On each flank of the oil tanks hangs a heavy unit: the valve stack on one, the control box on the other. Design the seat that takes their screws. One design serves both sides, 120 a year.

Both units use three M10 screws. From the first, the second is 107 mm straight below, and the third is 170 mm forward and 91 mm below. The screws enter 12 mm on one side and 14 mm on the other.

The tank wall behind is 4 mm steel full of oil and must not be pierced. It is flat from 34 mm above the first screw downward and ends 200 mm ahead of it. Gussets come up to 129 mm below that screw.

The valve stack weighs 45 kg with its bracket, with its centre 220 mm above the seat's middle. Reckon with 3 g sideways.

The screws need more thread than a 4 mm wall offers, and no hole may go through it. So the seat is a plate welded on the wall, with tapped holes that the wall closes from behind.

I make it 15 mm thick in S235. The deeper screw enters 14 mm and still stops short of the wall.

Sideways shaking gives 45 × 3 × 9.81 = 1.32 kN. At 220 mm that is 0.29 kN m. About the second screw, 275 mm below the stack's centre, it pulls the first with 1.32 × 275 / 107 = 3.4 kN, light work for M10.

The plate is 225 × 149 mm with 12 mm corners. It spreads that moment over the thin wall, and stays 2 mm above the gussets and 3 mm behind the tank's front edge. It is laser-cut, with a 95 × 82 mm window between the screws, then drilled and tapped. It has no handed features, so it fits either flank.

CAD program (CadQuery, mm):

```python
"""Side pad, drawn where it stands on the machine: X runs rearward and Z up.

The first screw lies at x = 1602, z = 733, and y = 0 is the middle of the thickness.
"""

import cadquery as cq

SIDE_PAD, SIDE_PAD_T = ((1405, 1630), (606, 755)), 15
SIDE_PAD_SCREWS = [(1602, 733), (1602, 626), (1432, 642)]


def span(xs, ys, radius):
    """A rounded block between two x and two y of the XZ plane, as thick as the pad."""
    return (
        cq.Workplane("XZ")
        .moveTo(sum(xs) / 2, sum(ys) / 2)
        .rect(xs[1] - xs[0], ys[1] - ys[0])
        .extrude(SIDE_PAD_T / 2, both=True)
        .edges("|Y")
        .fillet(radius)
    )


def holes(diameter, points):
    """Cutters for round holes through the pad."""
    return (
        cq.Workplane("XZ")
        .pushPoints(points)
        .circle(diameter / 2)
        .extrude(SIDE_PAD_T / 2, both=True)
    )


result = (
    span(*SIDE_PAD, 12)
    .cut(span((1470, 1565), (640, 722), 15))
    .cut(holes(10, SIDE_PAD_SCREWS))
)
```
